Design the lower half of a small quadcopter's fuselage; two shells close it from above. Datum: ground level, midway between the four rotors, X toward the tail.

- Rotor axes: X ±40, Y ±57.5. Each guard's root meets the underside at height 12.5, on a line from the rotor inboard, turned 5 degrees toward the middle. It has a socket 14.1 x 5.7 x 1.5 deep, centred 46.6 from the rotor, and 1.7 mm screws from below at 41.2 (1.1 to the right, looking inboard from the rotor) and 51.8. Motor plugs, 6.7 x 1.6 end on, and light plugs, 4.25 x 3.2, pass between the screws.
- Battery: 30.8 wide, underside at 18, slides in from the tail to X -20.3. Its latch, 6.4 wide, runs beneath at 15.2, with a barb down to 13.9 that hooks behind the rear sill.
- Battery bay: four 1.4 mm screws at X -11 and 14, Y ±18.4, height 26.5.
- Camera unit: screws at X -44.2, Y ±16.2; its housing rises through the floor.
- Downward camera: 8 mm square, at X 25.8.
- Upper shells: the front one's bosses end at height 35, at X -29.5, Y ±14, and take 1.7 mm screws from below. The rear one's screw, at X 37, Y 0, sits in the battery bay; its 3.2 mm head and the driver pass through the floor.
- Power button: 4 mm across, at X -30.3, Y 0, through the floor.
- Nose grille: 35 x 12, lower edge at height 31.7, with a 1 mm diffuser behind the nose wall.
- Video board: 20 mm square, taped upright behind the camera unit's housing.

A wall knock puts 20 N on a guard's rim. We need 100,000 a year.

Twenty newtons at a rotor, 46.6 mm from the root's middle, make 930 N mm. Screws alone would take that sideways, so four keys, 14 x 5.6 x 1.5 mm, hang from the keel and fill the guards' sockets with 0.05 mm of play a side. Pads and bosses behind them back up the 1 mm floor. The lead holes go through the keys, between the screws.

I mould it in ABS, which takes tapping screws directly. It parts along the crease, where the fuselage is widest, and the bosses taper 0.6 degrees. At the nose, which leans back 3 degrees, the mould parts at the chin's edge instead, 2.9 mm lower; otherwise the face would be undercut by 0.15 mm.

Two rails, 8.2 mm apart, do two jobs: the battery slides on them, and the downward camera sits between them. They rise by a ramp from the rear sill, so the pack doesn't catch. The belly is raised to 16 mm between the front and rear keels. Eight slots, 3 x 1.4 mm, let in cooling air. Short ribs stand 2 mm above the crease to locate the upper shells.

The part in FreeCAD (millimetres):

```python
"""Lower body."""

import math
import FreeCAD as App
import Part
from FreeCAD import Vector

SIDES = (1, -1)
WALL, THIN, DRAFT = 1.0, 0.95, 0.6
BIG, SMALL = dict(d=1.7, pilot=1.3, clear=1.9, head=3.2, boss=3.6), dict(d=1.4, pilot=1.1, clear=1.6, head=2.7, boss=3.1)  # tapping screws
SCREW_SEAT = 1.1  # plastic under a screw's head
SIDE_PLAN, SIDE_Z, SIDE_LEAN = ((-58, 21.4), (-20, 22.7), (48, 18.5)), 26, 15
ROOF = ((-58, 45.3), (-8, 42.8), (48, 37.6))
NOSE_X, NOSE_Z, NOSE_LEAN, NOSE_BEVEL, NOSE_WALL = -57.6, 34, 3, (1.1, 1.6), 1.6
TAIL_X, TAIL_Z = 47.3, 24.5
CREASE = ((-56, NOSE_Z), (-28, 19.5), (-12.5, 26), (TAIL_X, TAIL_Z))
KEEL_Z, BELLY_Z, BULGE_Z, CHIN_Z = 12.5, 16, 9.5, 31.1
KEEL_WIDTHS = (((-60, 17.6), (-53, 18.7), (-47, 19.2), (-40, 18.6), (-34, 18), (-28, 17.5)),
               ((-28, 17.5), (-20, 17.2), (-12.5, 17)),
               ((-12.5, 17), (3, 16.8), (19, 17.8), (35, 18.5), (50, 17.2)))
UNDERSIDE = ((-49.8, 26.8), (-47.3, KEEL_Z), (-26, KEEL_Z), (-21.5, BELLY_Z), (15.5, BELLY_Z), (21, BULGE_Z), (30.6, BULGE_Z), (30.9, KEEL_Z), (45.3, KEEL_Z))
JOWL = ((-56.8, 19.5, NOSE_Z), (-49.8, 20.6, 27), (-57.7, 16, CHIN_Z))
VENTS = 8
VENT_PITCH = 3.1
VENT_SIZE = (3, 1.4)
TOWER_X, TOWER_Y, TOWER_Z = -29.5, 14, 35
INLET_X = -23.7  # cooling slots in the belly
TAIL_SCREW = (37, 0)
LOCATING_RIBS, RAIL_T, RAIL_RAMP = (-42, -21, 2, 40), 1.15, 3
BULKHEAD_Y, BULKHEAD_Z = 9.5, 33
GRILLE_HALF = ((14.9, -2.3), (17.5, 0.2), (14.9, 9.7))
GRILLE_R = 1.2
ROTOR_X, ROTOR_Y, TOE = 40, 57.5, 5
RING_R = 37.5
PLAY = 0.1
ROOT_SCREWS, ROOT_HOLE, ROOT_HOLE_SIZE = ((-41.2, 1.1), (-51.8, 0)), 46.5, (6.9, 3.6)  # the leads pass beside the outer screw, and their plugs through the hole
KEY_SPAN, KEY_HALF, KEY_H, PAD_HALF, PAD_TOP, BOSS_TOP = (39.6, 53.6), 2.8, 1.5, 3.9, 14.5, 16.4  # the keel's key, which sits in a socket of the root
ROOT_SEAT = KEEL_Z - KEY_H - SCREW_SEAT
PIVOT_X = -62.2
LENS_D = 5.8
SENSOR = 8
ARM_Y = 14.1
ARM_H = 5.65
RUN = 0.2
MODULE = 0.5
TEETH = 16
GEAR_STEP = MODULE * TEETH
SERVO = (8, 17, 16)
SERVO_X = PIVOT_X + 2 * GEAR_STEP
HOUSING_X = SERVO[0] / 2 + PLAY + 1.15
BRACKET_SCREW = (-44.2, 16.2)
DOWN_CAMERA_X = 25.8
PACK_FRONT = -20.3
PACK_Y = 15.4
PACK_LOW = 18
PACK_TOP = 29.2
BAY_PLAY = 0.25
LATCH_Y = 3.2
LATCH_Z = 15.2
SILL_Z = LATCH_Z - 0.2
BAY_EARS = (-11, 14)
BAY_EAR_Y = 18.4
BAY_EAR_Z = 26.5
BAY_ROOF = PACK_TOP + BAY_PLAY
BUTTON_X = -30.3
BUTTON_D = 4


def sin(a):
    return math.sin(math.radians(a))


def cos(a):
    return math.cos(math.radians(a))


def tan(a):
    return math.tan(math.radians(a))


def on_arc(points, x):
    """Height at x of the arch through three points."""
    arc = Part.Circle(*(Vector(u, v, 0) for u, v in points))
    return arc.Center.y + math.sqrt(arc.Radius ** 2 - (x - arc.Center.x) ** 2)


def half_width(x, z):
    return on_arc(SIDE_PLAN, x) - (z - SIDE_Z) * tan(SIDE_LEAN)


def crease_z(x):
    (x0, z0), (x1, z1) = next((pair for pair in zip(CREASE, CREASE[1:]) if x <= pair[1][0]), CREASE[-2:])
    return z0 + (z1 - z0) * (x - x0) / (x1 - x0)


def nose_x(z):
    return NOSE_X + (z - NOSE_Z) * tan(NOSE_LEAN)


def polygon(points):
    return Part.makePolygon([*points, points[0]])


def outline(points, r):
    """A polygon on the XY plane, its corners rounded by r."""
    corners = [Vector(x, y, 0) for x, y in points]
    arcs = []
    for i, p in enumerate(corners):
        u = (corners[i - 1] - p).normalize()
        v = (corners[(i + 1) % len(corners)] - p).normalize()
        half = u.getAngle(v) / 2
        middle = (u + v).normalize() * (r / math.sin(half) - r)
        reach = r / math.tan(half)
        arcs.append((p + u * reach, p + middle, p + v * reach))
    edges = []
    for i, arc in enumerate(arcs):
        edges.append(Part.Arc(*arc).toShape())
        edges.append(Part.LineSegment(arc[2], arcs[(i + 1) % len(arcs)][0]).toShape())
    return Part.Face(Part.Wire(edges))


def grown(points, by):
    """A counterclockwise polygon with all its sides moved outwards."""
    corners = []
    for i, (x, y) in enumerate(points):
        (x0, y0), (x1, y1) = points[i - 1], points[(i + 1) % len(points)]
        a = Vector(y - y0, x0 - x, 0).normalize()
        b = Vector(y1 - y, x - x1, 0).normalize()
        move = (a + b) * (by / (1 + a.dot(b)))
        corners.append((x + move.x, y + move.y))
    return corners


def mirrored(points):
    """A half outline and its mirror image about the second axis."""
    return [*points, *((-u, v) for u, v in points[::-1])]


def slab(points, half):
    """A side view, extruded by half to each side of the XZ plane."""
    face = Part.Face(polygon([Vector(x, -half, z) for x, z in points]))
    return face.extrude(Vector(0, 2 * half, 0))


def block(x0, x1, y0, y1, z0, z1, draft=0, r=0):
    """A box from z0 up to z1, narrowing by the draft or with its upright edges rounded by r."""
    (x0, x1), (y0, y1) = sorted((x0, x1)), sorted((y0, y1))
    if r:
        face = outline([(x0, y0), (x1, y0), (x1, y1), (x0, y1)], r)
        face.translate(Vector(0, 0, z0))
        return face.extrude(Vector(0, 0, z1 - z0))
    d = (z1 - z0) * tan(draft)
    wedge = Part.makeWedge(x0, z0, -y1, -y1 + d, x0 + d, x1, z1, -y0, -y0 - d, x1 - d)
    wedge.rotate(Vector(0, 0, 0), Vector(1, 0, 0), 90)
    return wedge


def post(at, d, z0, z1, draft=0):
    """A boss or hole along Z, d across at z1 and wider at z0 by the draft."""
    base, way, long = Vector(*at, z0), Vector(0, 0, z1 - z0), abs(z1 - z0)
    if draft:
        return Part.makeCone(d / 2 + long * tan(draft), d / 2, long, base, way)
    return Part.makeCylinder(d / 2, long, base, way)


def beyond(point, normal):
    """All that lies past a plane."""
    return Part.makeCylinder(150, 150, point, normal)


def facet(points):
    """A point and the normal of the plane through three points, looking away from the fuselage's middle."""
    a, b, c = (Vector(*p) for p in points)
    normal = (b - a).cross(c - a).normalize()
    return a, normal if normal.dot(a - Vector(0, 0, NOSE_Z)) > 0 else normal * -1


def placed(shape, placement):
    return shape.transformed(placement.toMatrix())


NOSE = App.Placement(Vector(NOSE_X, 0, NOSE_Z),
                     App.Rotation(Vector(0, 1, 0), Vector(sin(NOSE_LEAN), 0, cos(NOSE_LEAN)), Vector(cos(NOSE_LEAN), 0, -sin(NOSE_LEAN)), "ZXY"))


def before_nose(depth):
    """All that lies ahead of a plane at this depth behind the nose's face."""
    return beyond(NOSE.multVec(Vector(0, 0, depth)), NOSE.Rotation.multVec(Vector(0, 0, -1)))


def nose_bevels():
    across, deep = NOSE_BEVEL
    top = on_arc(ROOF, NOSE_X)

    def rim(z, side):
        return nose_x(z) + deep, side * half_width(NOSE_X + deep, z), z

    return [facet([rim(NOSE_Z, side), rim(top, side), (NOSE_X, side * (half_width(NOSE_X + deep, NOSE_Z) - across), NOSE_Z)]) for side in SIDES]


def upper_skin(inset):
    """The leaning sides of the fuselage from the crease up."""
    low, high, ends = 15, 48, (-62, -10, 52)
    sections = []
    for z in (low, high):
        right, left = ([Vector(x, side * (half_width(x, z) - inset / cos(SIDE_LEAN)), z) for x in ends] for side in SIDES)
        left.reverse()
        sections.append(Part.Wire([Part.Arc(*right).toShape(),
                                   Part.LineSegment(right[2], left[0]).toShape(),
                                   Part.Arc(*left).toShape(),
                                   Part.LineSegment(left[2], right[0]).toShape()]))
    return Part.makeLoft(sections, True, True)


def jowl(side, inset):
    """The facet under each corner of the nose, which ends at the step."""
    x, z = UNDERSIDE[0]
    corner = block(NOSE_X - 5, x + inset + 0.1, -30, 30, z - 1, NOSE_Z + 5)
    point, normal = facet([(u, side * v, w) for u, v, w in JOWL])
    return corner.common(beyond(point - normal * inset, normal))


def lower_skin(inset=0):
    """The fuselage from the crease down: flanks that tuck in, a chin, and a keel over the roots of each pair of guards."""
    low, over = BULGE_Z - 1, 1.5
    lofts = []
    for stations in KEEL_WIDTHS:
        sections = []
        for x, keel in stations:
            top = crease_z(x)
            flare = (half_width(x, top) - keel) / (top - KEEL_Z)
            half = [(keel + (z - KEEL_Z) * flare - inset * math.hypot(1, flare), z) for z in (low, top + over)]
            sections.append(polygon([Vector(x, y, z) for y, z in mirrored(half)]))
        lofts.append(Part.makeLoft(sections, True, False, False, 8))
    skin = lofts[0].multiFuse(lofts[1:])
    points = [(nose_x(42), 42), (nose_x(CHIN_Z), CHIN_Z), *UNDERSIDE, (TAIL_X, TAIL_Z), (TAIL_X, 42)]
    profile = slab(grown(points, -inset), 30)
    profile = profile.makeFillet(2.5, [e for e in profile.Edges if e.BoundBox.YLength > 59 and -28 < e.CenterOfMass.x < 25])
    skin = skin.common(profile)
    for side in SIDES:
        skin = skin.cut(jowl(side, inset))
    if inset:
        return skin.cut(before_nose(NOSE_WALL * inset / WALL))
    for bevel in nose_bevels():
        skin = skin.cut(beyond(*bevel))
    return skin


def under_crease():
    """All that lies below the parting of the shells."""
    return slab([(-100, NOSE_Z), *CREASE, (100, TAIL_Z), (100, -30), (-100, -30)], 70)


ROTORS = {"front left": (-1, -1), "front right": (-1, 1), "rear right": (1, 1), "rear left": (1, -1)}
GUARDS = [App.Placement(Vector(a * ROTOR_X, b * ROTOR_Y, 0), App.Rotation(Vector(0, 0, 1), b * (90 - a * TOE))) for a, b in ROTORS.values()]
WINDOW_X = (SERVO_X - HOUSING_X - 0.3, SERVO_X + ARM_H + 0.25)


def nose_opening():
    face = outline(grown(mirrored(GRILLE_HALF), PLAY), GRILLE_R + PLAY)
    face.translate(Vector(0, 0, -1))
    return placed(face.extrude(Vector(0, 0, NOSE_WALL + 1.05)), NOSE)


def bay_opening():
    return block(TAIL_X - 4, TAIL_X + 2, -PACK_Y - BAY_PLAY, PACK_Y + BAY_PLAY, PACK_LOW - PLAY, BAY_ROOF)


def diffuser_stops(z0, z1):
    """Two ribs that hold the diffuser against the frame of the nose."""
    back = NOSE_WALL + WALL + PLAY
    ribs = [block(NOSE_X, nose_x(z1) + back + 1.6, side * 7, side * (7 + THIN), z0, z1) for side in SIDES]
    return [rib.cut(before_nose(back)) for rib in ribs]


def rail(side):
    """The pack slides on two rails, which rise from the sill by a ramp and hold the downward camera between them."""
    inner, sill = SENSOR / 2 + PLAY, TAIL_X - 2
    rib = block(PACK_FRONT, TAIL_X, side * inner, side * (inner + RAIL_T), BULGE_Z, PACK_LOW, DRAFT)
    return rib.cut(beyond(Vector(sill - RAIL_RAMP, 0, PACK_LOW), Vector(0.3, 0, RAIL_RAMP)))


def root_key():
    """Hangs from the keel over each guard's root: it locates the guard and takes a knock on the ring off the screws."""
    key = block(-KEY_SPAN[0], -KEY_SPAN[1], -KEY_HALF, KEY_HALF, KEEL_Z - KEY_H, KEEL_Z, r=1)
    return key.makeChamfer(0.3, [e for e in key.Edges if e.CenterOfMass.z < KEEL_Z - KEY_H + 0.01])


def tub_fittings():
    """Bosses, towers, rails and ribs inside the lower body."""
    floor = KEEL_Z + WALL / 2
    below = under_crease()
    room = lower_skin(WALL / 2).common(below).fuse(upper_skin(WALL + PLAY).cut(below))
    fittings = []
    for side in SIDES:
        fittings.append(post((TOWER_X, side * TOWER_Y), BIG["head"] + 0.4 + 2 * THIN, floor, TOWER_Z, DRAFT))
        fittings.append(post((BRACKET_SCREW[0], side * BRACKET_SCREW[1]), BIG["boss"], floor, PACK_LOW, DRAFT))
        fittings.append(rail(side))
        for x in BAY_EARS:
            fittings.append(post((x, side * BAY_EAR_Y), SMALL["boss"], BELLY_Z, BAY_EAR_Z, DRAFT))
            fittings.append(block(x - 0.55, x + 0.55, side * BAY_EAR_Y, side * 24, BELLY_Z, crease_z(x) - 1, DRAFT))
        for x in LOCATING_RIBS:
            top = crease_z(x) + 2
            fittings.append(block(x - 0.6, x + 0.6, side * (half_width(x, top) - 2.3), side * 26, floor, top, DRAFT))
    for guard in GUARDS:
        fittings.append(placed(block(-RING_R, -KEY_SPAN[1], -PAD_HALF, PAD_HALF, floor, PAD_TOP, r=1), guard))
        fittings += [placed(post(at, BIG["boss"], floor, BOSS_TOP, DRAFT), guard) for at in ROOT_SCREWS]
    fittings.append(block(WINDOW_X[1], WINDOW_X[1] + 1.35, -BULKHEAD_Y, BULKHEAD_Y, floor, BULKHEAD_Z, DRAFT))
    return fittings[0].multiFuse(fittings[1:]).common(room).removeSplitter()


def camera_window():
    return block(*WINDOW_X, -ARM_Y - 0.2, ARM_Y + 0.2, BULGE_Z, CHIN_Z - 1)


def tower_wells():
    return [post((TOWER_X, side * TOWER_Y), BIG["head"] + 0.4, KEEL_Z - 1, TOWER_Z - SCREW_SEAT, DRAFT) for side in SIDES]


def keel_pilots():
    """Tapered pilot holes for the screws that come up through the keel."""
    d = BIG["pilot"] - 0.06
    return [*(post((BRACKET_SCREW[0], side * BRACKET_SCREW[1]), d, KEEL_Z - 0.2, PACK_LOW + 0.2, DRAFT) for side in SIDES),
            *(placed(post(at, d, KEEL_Z - KEY_H - 0.2, BOSS_TOP + 0.2, DRAFT), guard) for guard in GUARDS for at in ROOT_SCREWS)]


def latch_notch():
    return block(TAIL_X - 4, TAIL_X + 2, -LATCH_Y - 0.3, LATCH_Y + 0.3, SILL_Z, PACK_LOW)


def vents(x, low, high):
    long, wide = VENT_SIZE
    rows = [(i - (VENTS - 1) / 2) * VENT_PITCH for i in range(VENTS)]
    return [block(x - long / 2, x + long / 2, y - wide / 2, y + wide / 2, low, high, r=0.4) for y in rows]


def lead_hole(low, high):
    long, wide = ROOT_HOLE_SIZE
    return block(-ROOT_HOLE - long / 2, -ROOT_HOLE + long / 2, -wide / 2, wide / 2, low, high, r=0.6)


tub = lower_skin().common(under_crease())
tub = tub.cut(lower_skin(WALL))
for opening in (nose_opening(), camera_window(), bay_opening(), latch_notch()):
    tub = tub.cut(opening)
tub = tub.multiFuse([tub_fittings(), *(placed(root_key(), guard) for guard in GUARDS)]).removeSplitter()
stop_room = lower_skin(WALL / 2)
tub = tub.multiFuse([stop.common(stop_room) for stop in diffuser_stops(CHIN_Z - 2, NOSE_Z - 1)]).removeSplitter()
for hole in (*tower_wells(), *keel_pilots()):
    tub = tub.cut(hole)
holes = [post((BUTTON_X, 0), BUTTON_D + RUN, BULGE_Z, BELLY_Z),
         post((DOWN_CAMERA_X, 0), LENS_D, BULGE_Z - 1, KEEL_Z),
         post(TAIL_SCREW, BIG["head"] + 0.4, BULGE_Z, BELLY_Z)]  # for the driver
for side in SIDES:
    holes.append(post((TOWER_X, side * TOWER_Y), BIG["clear"], TOWER_Z - 2, TOWER_Z + 1))
    holes += [post((x, side * BAY_EAR_Y), SMALL["pilot"] - 0.1, BAY_EAR_Z, PACK_LOW + 1, DRAFT) for x in BAY_EARS]
holes += [placed(lead_hole(ROOT_SEAT, PAD_TOP + 0.1), guard) for guard in GUARDS]
holes += vents(INLET_X, KEEL_Z, BELLY_Z + 2)
for hole in holes:
    tub = tub.cut(hole)

result = tub.removeSplitter()
Part.show(result)
```
